- Tray of a drone's removable battery; a lid closes it for good. Flame class V-0.
- Datum: tunnel floor, front stop and centre plane of the aircraft; y runs to the tail.
- Tunnel: guides 44.4 mm apart at the floor, 28.1 mm of height; side walls 45.8 mm apart, ending at y 87.4.
- Catch windows in those walls: y 79.6 to 84.2, 6.8 to 23 mm up. Fingers reach the pack only behind the walls.
- Contacts: two blades at x ±3.5, 8.3 mm up, entering 5.2 mm; their socket is 17 × 8 mm.
- Contents: two cells of 36 × 79 × 11.5 mm, which together swell by up to 1.5 mm in thickness, and an upright board 29 × 22 × 1 mm.
- Tail: button 8.3 mm up, four gauge lights level with it at x ±8.5 and ±12, micro USB mouth 11 × 6 mm, 18.3 mm up.
- Changed by hand, without tools.
- 100,000 a year.

Flame class and spring latches in one part point to ABS V0, injection moulded with 1.1 mm walls. The cells lie one on the other, 23 mm high, and the tray's edge is 2.5 mm above them for swelling.

Behind y 68 the flanks step in by 3 mm. In that space a tongue on each side carries a barb and, behind the tunnel walls, a ribbed grip. Squeezing both grips frees the barbs, which catch by 0.5 to 0.8 mm, and the same hold pulls the pack out. I expect about 4 N, which bends the tongue's root, 1.1 to 1.5 mm thick, to some 20 MPa. The tray wall, 1.35 mm behind the tongue, stops it from being overbent. As the latches are outside, the tray stays closed.

Inside, ribs stop the cells at both ends, back the contact socket and grip the board, so that pushing the button or the charging plug does not shift it.

The model, in build123d:

```python
"""Battery case. The tunnel floor is at z 31.7 and the front stop at y -5."""

import math
from build123d import *

WALL = 1.2
DRAFT = 1.0
LOW_DRAFT = 0.6
CUT = Mode.SUBTRACT
SEAM_Z = 30.5
DECK_TOP = SEAM_Z + WALL
HALF_W = 24.2
PACK_HALF, PACK_FRONT, PACK_END, PACK_Z, PACK_TOP, PACK_WALL = 22.4, -5, 95, DECK_TOP, 59.5, 1.1
RECESS_HALF = 19.4
PACK_TAIL_HALF = 17.6
CELL = (36, 79, 11.5)
CELL_Y = 2
LATCH_ROOT, LATCH_IN, LATCH_OUT, LATCH_LOW, LATCH_HIGH, LATCH_SLOPE = 63, 20.75, 22.75, 39, 54, 9
BARB_Y = 79
BARB_L = 4
BARB_X = 23.7
CONTACT_Z = 40
SOCKET_BACK = PACK_FRONT + 5.7
BMS_Y, BMS_HALF, BUTTON_Z, USB_Z = 88, 14.5, 40, 50


def tan(degrees):
    return math.tan(math.radians(degrees))


def both(half):
    """A whole plan from its left half."""
    return half + [(-x, y, r) for x, y, r in reversed(half) if x]


def side(plan, s):
    """The plan as it is for s = 1, and mirrored for s = -1."""
    return plan if s > 0 else [(-x, y, r) for x, y, r in reversed(plan)]


def rect(x0, x1, y0, y1, r=0.0):
    (x0, x1), (y0, y1) = sorted((x0, x1)), sorted((y0, y1))
    return [(x0, y0, r), (x1, y0, r), (x1, y1, r), (x0, y1, r)]


def outline(plan, z=0.0, inset=0.0):
    """The face of an anticlockwise plan with rounded corners, drawn in by inset."""
    points, runs = [Vector(x, y, z) for x, y, _ in plan], []
    for k, p in enumerate(points):
        a, b = (p - points[k - 1]).normalized(), (points[(k + 1) % len(plan)] - p).normalized()
        turn = math.atan2(a.cross(b).Z, a.dot(b))
        inward = Vector(-a.Y - b.Y, a.X + b.X).normalized()
        p, hand = p + inward * (inset / math.cos(turn / 2)), math.copysign(1, turn)
        r = max(plan[k][2] - hand * inset, 0.2) if plan[k][2] else 0
        reach = r * abs(math.tan(turn / 2))
        runs.append((p - a * reach, p + inward * (hand * r * (1 / math.cos(turn / 2) - 1)), p + b * reach, r))
    edges = []
    for k, (start, middle, end, r) in enumerate(runs):
        edges += [Edge.make_three_point_arc(start, middle, end)] if r else []
        edges.append(Edge.make_line(end, runs[(k + 1) % len(runs)][0]))
    return Face(Wire(edges))


def stack(plan, levels, mode=Mode.ADD, on=Plane.XY):
    """A ruled loft of one plan through (height, inset) levels."""
    return loft([on * outline(plan, z, inset) for z, inset in levels], ruled=True, mode=mode)


def prism(plan, z0, z1, draft=DRAFT, inset=0.0, mode=Mode.ADD, on=Plane.XY):
    """The plan extruded from z0 to z1, narrowing by the draft."""
    if not draft:
        return extrude(on * outline(plan, z0, inset), z1 - z0, dir=on.z_dir, mode=mode)
    return stack(plan, [(z0, inset), (z1, inset + abs(z1 - z0) * tan(draft))], mode, on)


def rounds(spots, d, z0, z1, draft=0.0, mode=Mode.ADD, on=Plane.XY):
    """Bosses, pins or holes of diameter d at z0, narrowing by the draft toward z1."""
    high, way = abs(z1 - z0), on.z_dir * math.copysign(1, z1 - z0)
    with BuildPart() as pins:
        with Locations(*[Plane(on.from_local_coords((x, y, z0)), x_dir=on.x_dir, z_dir=way) for x, y in spots]):
            if draft:
                Cone(d / 2, d / 2 - high * tan(draft), high, align=(Align.CENTER, Align.CENTER, Align.MIN))
            else:
                Cylinder(d / 2, high, align=(Align.CENTER, Align.CENTER, Align.MIN))
    return feature(pins.part, mode)


def feature(shape, mode=Mode.ADD):
    """Adds a shape to the part that is being built, if there is one."""
    if BuildPart._get_context(log=False) and mode != Mode.PRIVATE:
        add(shape, mode=mode)
    return shape


def across(profile, a, b, along="x", mode=Mode.ADD):
    """A side profile extruded from a to b: (y, z) along x, or (x, z) along y."""
    points = [(a, u, z) if along == "x" else (u, a, z) for u, z in profile]
    return extrude(Face(Wire.make_polygon(points)), b - a, dir=(1, 0, 0) if along == "x" else (0, 1, 0), mode=mode)


ALONG_Y = Plane((0, 0, 0), x_dir=(-1, 0, 0), z_dir=(0, 1, 0))  # sketches in (-x, z)
PACK_PLAN = both([(PACK_HALF - 2, PACK_FRONT, 2.8), (PACK_HALF, PACK_FRONT + 5, 4), (PACK_HALF, LATCH_ROOT, 0), (RECESS_HALF, LATCH_ROOT, 0), (RECESS_HALF, CELL_Y + CELL[1] + 1, 0), (PACK_TAIL_HALF, PACK_END, 4)])
LID_Z, PACK_FLOOR = PACK_TOP - WALL, PACK_Z + PACK_WALL
GAUGE_X = (-12, -8.5, 8.5, 12)


def pack_front_window(mode):
    return prism(rect(-7, 7, CONTACT_Z - 3, CONTACT_Z + 3), PACK_FRONT - 1, PACK_FRONT + 2, 0, mode=mode, on=ALONG_Y)


def pack_rear_windows(mode):
    """Power button, four gauge lights and the mouth for a micro USB plug, 11 x 6."""
    with BuildPart() as windows:
        rounds([(0, BUTTON_Z)], 7.4, PACK_END - 2.4, PACK_END + 1, on=ALONG_Y)
        rounds([(x, BUTTON_Z) for x in GAUGE_X], 1.6, PACK_END - 2.4, PACK_END + 1, on=ALONG_Y)
        prism(rect(-5.6, 5.6, USB_Z - 3, USB_Z + 3, 1.5), PACK_END - 2.4, PACK_END + 1, 0, on=ALONG_Y)
    return feature(windows.part, mode)


def latch(s):
    """A tongue outside the closed case, which is also its stop: a barb for the frame's window, and behind the frame a ribbed flank to pinch and pull."""
    barb = [(LATCH_OUT, BARB_Y - BARB_L), (BARB_X, BARB_Y - 0.9), (BARB_X, BARB_Y), (LATCH_OUT, BARB_Y)]
    ribs = [(LATCH_OUT + x, PACK_END - 3.7 - 2.8 * k + y) for k in (2, 1, 0) for x, y in ((0, -0.6), (0.6, -0.5), (0.6, 0.4), (0, 0.8))]
    lip = [(LATCH_OUT, PACK_END - 1.8), (HALF_W, PACK_END - 1.3), (HALF_W, PACK_END), (LATCH_IN, PACK_END)]
    plan = [(LATCH_IN, LATCH_ROOT - 1), (PACK_HALF - 0.3, LATCH_ROOT - 1), (LATCH_OUT, LATCH_ROOT + 2.5), *barb, *ribs, *lip]
    with BuildPart() as tongue:
        prism(side([(x, y, 0) for x, y in plan], s), LID_Z, LATCH_LOW, LOW_DRAFT)
        across([(LATCH_ROOT, LID_Z), (LATCH_ROOT + LATCH_SLOPE, LATCH_HIGH), (PACK_END + 1, LATCH_HIGH), (PACK_END + 1, LID_Z)], s * RECESS_HALF, s * 26, mode=CUT)
    return tongue.part


with BuildPart() as case:
    prism(PACK_PLAN, LID_Z, PACK_Z, LOW_DRAFT)
    prism(PACK_PLAN, LID_Z, PACK_FLOOR, LOW_DRAFT, PACK_WALL, CUT)
    rib = lambda s, x0, x1, y0, y1, high: prism(rect(s * x0, s * x1, y0, y1), PACK_FLOOR, PACK_FLOOR + high, 0.55)
    with BuildPart():
        rib(1, -16.5, 16.5, SOCKET_BACK + 0.02, CELL_Y - 0.1, 17)  # stops the cells, backs the socket and keeps the two apart
        for s in (-1, 1):
            for y in (15, 41):  # beside the cells
                rib(s, CELL[0] / 2 + 0.1, PACK_HALF, y - 0.7, y + 0.7, 19)
            rib(s, RECESS_HALF - 0.9, PACK_HALF, LATCH_ROOT - 2.3, LATCH_ROOT - 0.6, 24)  # stiffens the latch's root
            # the socket's side and ledge
            rib(s, 8.6, 9.8, PACK_FRONT, SOCKET_BACK + 0.5, 11)
            rib(s, 7.2, 9, PACK_FRONT, SOCKET_BACK + 0.5, CONTACT_Z - 4 - PACK_FLOOR)
            # the board's slot, tied to the wall against a push on the button or the charging plug; its front rib stops the cells
            rib(s, 12.5, PACK_HALF, BMS_Y - 1.5, BMS_Y - 0.02, 21)
            rib(s, 13, 14.6, CELL_Y + CELL[1] + 0.1, BMS_Y - 0.8, 19)
            rib(s, 13.2, PACK_HALF, BMS_Y + 1.02, BMS_Y + 2.3, 18)
            rib(s, BMS_HALF + 0.1, BMS_HALF + 1.2, BMS_Y - 0.8, BMS_Y + 1.6, 5)
        prism(PACK_PLAN, LID_Z, PACK_Z, LOW_DRAFT, PACK_WALL - 0.3, Mode.INTERSECT)
    add([latch(s) for s in (-1, 1)])
    across([(PACK_FRONT, PACK_Z), (PACK_FRONT + 1.8, PACK_Z), (PACK_FRONT, PACK_Z + 0.6)], -PACK_HALF, PACK_HALF, mode=CUT)
    pack_front_window(CUT)
    pack_rear_windows(CUT)

result = case.part
```
